A small collar is needed on the stem of a check poppet, to take its return spring and to limit its opening.

- Stem 3.95 mm, ending 5.7 mm above the piston's end face. A snap ring of 0.8 mm round wire, 4.8 mm outside, sits on it with its centre 4.3 mm above that face.
- The spring, 5.8 mm outside, comes up out of a 6.2 mm pocket in the piston and must end 1.6 mm above the face when the valve is shut.
- The collar lands on the piston's face after 1.6 mm. Oil must still pass between pocket and surroundings then.
- The piston can push it against the ring with 0.83 kN; the ring must not spread out of its groove.
- A main spring of 9 mm inside diameter surrounds it.
- 4,000 a year, in oil.

The snap ring alone would spread under load, so the retainer encloses it. A 4.9 mm pocket, 0.9 mm deep, fits round the 4.8 mm ring and hoops it in its groove. The stem passes through a 4.05 mm bore.

The outside is 7.5 mm: wide enough to land on the rim of the 6.2 mm pocket, and clear of the main spring. A full round face would close that pocket when the valve is open. Two flats, 5.5 mm apart and 1.5 mm high, leave a gap on each side for the oil. About 8 mm² of rim contact remains, so 830 N presses with roughly 100 N/mm², easy for 42CrMo4.

It is 3.2 mm long, turned and drilled from bar, with the flats milled.

The model, in OpenSCAD:

```openscad
// Spring retainer. Valve shut, the piston's end face is at z = 7.3; z runs outward from it.

$fn = 96;

LIFT = 1.6;
PISTON_TOP = 7.3;
RING_WIRE = 0.8;
RING_Z = 11.6;
RETAINER_D = 7.5;
RETAINER_Z = [PISTON_TOP + LIFT, 12.1];
RETAINER_FLATS = [5.5, 1.5];  // across flats, height
RETAINER_BORE = 4.05;
RING_POCKET_D = 4.9;  // the pocket hoops the ring in its groove
RETAINER = [
    [RETAINER_D, RETAINER_Z[0]],
    [RETAINER_D, RETAINER_Z[1] - 0.3],
    [RETAINER_D - 0.6, RETAINER_Z[1]]
];

eps = 0.01;

// Half section between a turned outline and the axis.
module section(outline) {
    polygon(concat(
        [[0, outline[0][1]]],
        [for (p = outline) [p[0] / 2, p[1]]],
        [[0, outline[len(outline) - 1][1]]]
    ));
}

// What two spanner flats take from a round.
module flats(d, af) {
    for (side = [-1, 1])
        translate([0, side * (af + d) / 2])
            square(d, center = true);
}

// its flats keep the piston's spring pocket open to the oil around when it lies on the piston
module retainer() {
    pocket_depth = RETAINER_Z[1] - RING_Z + RING_WIRE / 2;

    difference() {
        rotate_extrude()
            section(RETAINER);

        // bore
        translate([0, 0, RETAINER_Z[0] - eps])
            cylinder(h = RETAINER_Z[1] - RETAINER_Z[0] + 2 * eps, d = RETAINER_BORE);

        // ring pocket
        translate([0, 0, RETAINER_Z[1] - pocket_depth])
            cylinder(h = pocket_depth + eps, d = RING_POCKET_D);

        translate([0, 0, RETAINER_Z[0] - eps])
            linear_extrude(height = RETAINER_FLATS[1] + eps)
                flats(RETAINER_D, RETAINER_FLATS[0]);
    }
}

retainer();
```
